Four of these carry a rigid toy carriage on grooved wooden track. Distances are outward from the chassis side, where the wheel's back may rub.

- Pin: fixed, smooth, 3 mm diameter. Its head starts at 4.4 mm, is 8.7 mm across and ends at 5.9 mm.
- The wheel turns freely, with 0.3 to 0.8 mm of end play. The head may stand at most 1 mm out of its face.
- Axle height is 10 mm above the groove floor.
- Groove: 6 mm wide, 3 mm deep, centred at 3 mm. Its tightest centreline radius is 97 mm, and the axle lies 21.25 mm from the carriage's middle.
- Loads: up to 100 N down, and a safety pull of 90 N at the rim, inward or outward.
- Chewed and wiped damp; no plastic mouldings.
- 80,000 a year.

The tight curve decides the rim. A 20 mm wheel is sunk in the groove over a 14.3 mm chord, along which the groove bends by 3.1 mm. That leaves 2.9 mm, so the rim is 2.8 mm wide.

The hub can be thicker. Its 13 mm back rubs on the chassis, then falls away by 1.6 mm to the rim, which centres the rim at 3 mm. A recess of 9.5 × 1.2 mm lets the pin's head stand at most 0.9 mm out of the face and leaves a 3.8 mm web, hence 0.6 mm of end play. The bore is 3.3 mm.

I turn it from beech rod, with bore, recess and crowned face in one chucking, then part it off and tumble it. The grain runs along the axle, so the 90 N pull bends the rim across the grain. I expect no margin there, and the groove allows no more wood. Samples must be pull-tested.

The model, in FreeCAD:

```python
"""Wheel. Crowned disc with a recess for the pin head; the back of the hub lies on z = 0."""

import math

import FreeCAD as App
import Part
from FreeCAD import Vector

WHEEL_D = 20
WHEEL_T = 5
RIM_T = 2.8  # narrow enough for the grooves of the short curve
HUB_D, BACK_RELIEF = 13, 1.6  # only the hub touches the chassis; the back falls away to the rim
CROWN_R, TREAD_FRONT_R = 25, 0.8  # section of the face
TREAD_BACK_R = 0.5
RECESS_D, RECESS_LIP_R = 9.5, 0.3
RECESS_DEPTH = 1.2
BORE_D = 3.3


def arc(centre, radius, start, end):
    """The shorter arc about centre from start to end."""
    direction = (start - centre) + (end - centre)
    direction.normalize()
    return Part.Arc(start, centre + direction * radius, end).toShape()


def crown_fillet(x, radius):
    """Centre of a fillet under the crown at x, and the point where it meets the crown."""
    height = math.sqrt((CROWN_R - radius) ** 2 - (x - crown.x) ** 2)
    centre = Vector(x, 0, crown.z + height)
    return centre, crown + (centre - crown) * (CROWN_R / (CROWN_R - radius))


bore, recess, tread = BORE_D / 2, RECESS_D / 2, WHEEL_D / 2
web, rim = WHEEL_T - RECESS_DEPTH, BACK_RELIEF + RIM_T

# centre of the crown's arc, below the chord from the recess to the rim
inner, outer = Vector(recess, 0, WHEEL_T), Vector(tread, 0, rim)
chord = outer - inner
down = Vector(chord.z, 0, -chord.x)
down.normalize()
crown = (inner + outer) * 0.5 + down * math.sqrt(CROWN_R**2 - (chord.Length / 2) ** 2)

front, front_top = crown_fillet(tread - TREAD_FRONT_R, TREAD_FRONT_R)
front_side = Vector(tread, 0, front.z)
lip, lip_top = crown_fillet(recess + RECESS_LIP_R, RECESS_LIP_R)
lip_side = Vector(recess, 0, lip.z)

# fillet between the relieved back and the tread
slope = math.atan2(BACK_RELIEF, tread - HUB_D / 2)
setback = TREAD_BACK_R / math.tan((math.pi / 2 + slope) / 2)
back = Vector(tread - TREAD_BACK_R, 0, BACK_RELIEF + setback)
back_side = Vector(tread, 0, back.z)
back_bottom = Vector(
    tread - setback * math.cos(slope), 0, BACK_RELIEF - setback * math.sin(slope)
)

outline = Part.makePolygon(
    [
        lip_side,
        Vector(recess, 0, web),
        Vector(bore, 0, web),
        Vector(bore, 0, 0),
        Vector(HUB_D / 2, 0, 0),
        back_bottom,
    ]
).Edges
outline += [
    arc(back, TREAD_BACK_R, back_bottom, back_side),
    Part.LineSegment(back_side, front_side).toShape(),
    arc(front, TREAD_FRONT_R, front_side, front_top),
    arc(crown, CROWN_R, front_top, lip_top),
    arc(lip, RECESS_LIP_R, lip_top, lip_side),
]
half = Part.Face(Part.Wire(outline))
wheel = half.revolve(Vector(0, 0, 0), Vector(0, 0, 1), 360)

result = wheel
Part.show(result)
```
